This cover closes the gear case of a robot's right drive wheel and steadies the outer ends of its shafts; with x forward and y up from the axle, the case's 1.6 mm wall runs round circles of radius 18 mm at (0, 0), (20.4, 5.1) and (40.8, 10.2) and 12.6 mm at (58.9, 20.7). The slow axle's 4.5 mm end, chamfered by 0.5 mm, and the second gear's 2 mm pin stand 1.4 mm above the case's rim, the first gear's pin ends 1.4 mm below it, and the gears on the second and third centres end 3.9 and 0.3 mm below it. At full torque the axle presses sideways with about 30 N and the first pin with 25 N; screw bosses with 1.75 mm pilot holes stand at (-14.6, 14.6), (25.4, -14.9) and (54, -5.6), a wall passes 3.6 mm outside the rim, and 300,000 are needed a year.

The wall outside leaves 3.6 mm for cover and screw heads, so the cover is a flat plate 1.6 mm thick. With 1.8 mm heads it takes 3.4 mm. Its outline follows the case, with round lobes at the three 2.4 mm screw holes.

It is also a bearing plate. I mould it in glass-filled nylon, which is stiff and lets a slow steel axle run straight in it. The axle's hole is 4.64 mm, for 0.14 mm of play. Between the hole's lead-in and the axle's chamfer only 0.6 mm of length bears, so 30 N gives 11 MPa at full torque, and wear there is to be tested.

The first gear's pin doesn't reach the rim, so a 4.4 mm boss goes down 3.8 mm to meet it and takes in 2.4 mm of its length. Less the hole's 0.3 mm lead-in and the pin's 0.2 mm chamfer, 1.9 mm bears, so 25 N gives 6.6 MPa. The second has a boss of only 0.2 mm. Both stop 0.1 mm short of their gears and limit end play. The pin holes are 2.1 mm, go right through, and flare at the mouth, so that the cover finds all three shafts by hand.

CAD program (CadQuery, mm):

```python
"""Right arm cover."""

import math
import cadquery as cq

DRAFT = 0.6


def polar(r, angle, about=(0, 0)):
    return about[0] + r * math.cos(math.radians(angle)), about[1] + r * math.sin(math.radians(angle))


def chain(*legs):
    """Shaft centres from the origin on, each a distance and a direction from the last."""
    centres = [(0, 0)]
    for distance, angle in legs:
        centres.append(polar(distance, angle, centres[-1]))
    return centres


CASE_WALL = 1.6
SMALL_CLEAR = 2.4
SHIFT = 0.3
SMALL_TEETH = 12
BIG_TEETH = 48
BIG_W = 3.2
WHEEL_MODULE = 0.7
LAYERS = (1.9, 6.3, 9.9)  # undersides of the three wheels above a case's back
CASE_H = 13.4
COVER_TOP = CASE_H + CASE_WALL


def apart(module, a, b):
    return module * (a + b) / 2


WHEEL_STAGE = apart(WHEEL_MODULE, SMALL_TEETH, BIG_TEETH)
ARM_TRAIN = chain((WHEEL_STAGE, 14), (WHEEL_STAGE, 14), (WHEEL_STAGE, 30))
ARM_SCREWS = [polar(20.6, 135), polar(20.6, -76, ARM_TRAIN[1]), polar(20.6, -50, ARM_TRAIN[2])]


def outline(plane, *circles):
    """A band drawn anticlockwise round circles (x, y, r)."""
    runs = []
    for (x, y, r), (u, v, q) in zip(circles, circles[1:] + circles[:1]):
        normal = math.degrees(math.atan2(v - y, u - x) - math.acos((r - q) / math.hypot(u - x, v - y)))
        runs.append((normal, polar(r, normal, (x, y)), polar(q, normal, (u, v))))
    path = plane.moveTo(*runs[-1][2])
    for (before, _, _), (after, leave, end), (x, y, r) in zip(runs[-1:] + runs, runs, circles):
        turn = (after - before) % 360
        path = path.threePointArc(polar(r, before + turn / 2, (x, y)), leave).lineTo(*end)
    return path.close()


def lathe(profile, at=(0, 0)):
    """Revolves a profile of (r, z) about an upright axis at a place."""
    return cq.Workplane("XZ", origin=(*at, 0)).polyline(profile).close().revolve(360, (0, 0), (0, 1))


def socket(d, mouth, end, at=(0, 0)):
    """A round hole with a lead-in at its mouth."""
    lead = math.copysign(0.3, end - mouth)
    return lathe([(0, mouth), (d / 2 + 0.3, mouth), (d / 2, mouth + lead), (d / 2, end), (0, end)], at)


def tip_r(count, module):
    return module * (count / 2 + 0.9 - SHIFT)


WHEEL_ROOM = tip_r(BIG_TEETH, WHEEL_MODULE) + 0.8
GEAR_PIN = 2
PIN_GUIDE = GEAR_PIN + 0.1
AXLE_END_D = 4.5


def make_right_arm_cover():
    """The cover of a three-stage case, which holds the pins' other ends."""
    base = cq.Workplane("XY", origin=(0, 0, CASE_H))
    cover = outline(
        base,
        (*ARM_TRAIN[0], WHEEL_ROOM + CASE_WALL),
        (*ARM_TRAIN[2], WHEEL_ROOM + CASE_WALL),
        (*ARM_TRAIN[3], 12.6 + CASE_WALL),
    ).extrude(CASE_WALL)
    lugs = cq.Workplane("XY", origin=(0, 0, CASE_H)).pushPoints(ARM_SCREWS).circle(5 / 2).extrude(CASE_WALL)
    cover = cover.union(lugs)

    mouths = (LAYERS[1] + BIG_W + 0.1, CASE_H - 0.2)
    for centre, mouth, draft in zip(ARM_TRAIN[1:], mouths, (DRAFT, 0)):
        end_r = 4.4 / 2 - (CASE_H - mouth) * math.tan(math.radians(draft))
        cover = cover.union(lathe([(0, mouth), (end_r, mouth), (4.4 / 2, CASE_H), (0, CASE_H)], centre))
    for centre, mouth in zip(ARM_TRAIN[1:], mouths):
        cover = cover.cut(socket(PIN_GUIDE, mouth, COVER_TOP, centre))

    screw_holes = (
        cq.Workplane("XY", origin=(0, 0, CASE_H)).pushPoints(ARM_SCREWS).circle(SMALL_CLEAR / 2).extrude(CASE_WALL)
    )
    return cover.cut(screw_holes).cut(socket(AXLE_END_D + 0.14, CASE_H, COVER_TOP))


result = make_right_arm_cover()
```
